- The moving member of a lift that raises a robot arm by 500 mm.
- Plates 15 mm thick are welded on both ends. Over both plates the length is 779 mm.
- A guide carriage is welded to one face, over the lowest 175 mm of that length; the rest stands free above it.
- A 25 mm ball screw enters from below, up to 612 mm past the lower plate's underside. Its nut, 40 mm across, also stands inside.
- Near its top the mast has a felt wiper that runs along the outside and follows 2 mm of unevenness on each side.
- Load: 600 N m of steady bending from the arm, 850 at the drive's peak, 1000 when a power cut stops the arm on its brakes, and 1.2 kN downward.
- The arm's gripper is 1.48 m out, and the column's own bending may lower it by no more than 0.5 mm under the steady load.
- Quantity: 300 a year.

Stiffness decides here, not strength. A square tube gives flat faces for the carriage and the wiper, and its hollow takes the screw. S235 tube of 140 x 140 x 6 mm has a second moment of area of about 9.2 million mm⁴. Over the 604 mm that stand free, 600 N m tilts the top by 0.19 mrad, or 0.28 mm at the gripper. The stress at 1000 N m is only about 7.6 MPa.

The bore is 128 mm, so nut and screw have ample room.

The tube is sawn to 749 mm, which with the two end plates makes 779 mm. Nothing else is done to it before welding. The wiper tolerates the surface and shape of raw welded tube, so the outside needs no machining, and the accurate seats can be milled on the welded plates afterwards.

The part in CadQuery (millimetres):

```python
"""Column. z = 0 is the upper end plate's top face; the lower plate's underside lies at z = -779."""

import cadquery as cq

FLOOR_PAD_T = 5
BASE_TUBE_H = 140
DECK_T = 8
DECK_Z = FLOOR_PAD_T + BASE_TUBE_H + DECK_T
MAST_FOOT_T = 20
MAST_Z = DECK_Z + MAST_FOOT_T
COLUMN = 140
COLUMN_WALL = 6
COLUMN_PLATE_T = 15
COLUMN_Z, COLUMN_TOP = MAST_Z + 95, 1047


def slab(w, l, z0, z1, r):
    """A centred rectangle with corners of radius r, from z0 to z1."""
    return cq.Workplane("XY", origin=(0, 0, z0)).rect(w, l).extrude(z1 - z0).edges("|Z").fillet(r)


def box_tube(w, h, wall, z0, z1):
    outer = slab(w, h, z0, z1, 2 * wall)
    return outer.cut(slab(w - 2 * wall, h - 2 * wall, z0, z1, wall))


column = box_tube(COLUMN, COLUMN, COLUMN_WALL, COLUMN_Z - COLUMN_TOP + COLUMN_PLATE_T, -COLUMN_PLATE_T)

result = column
```
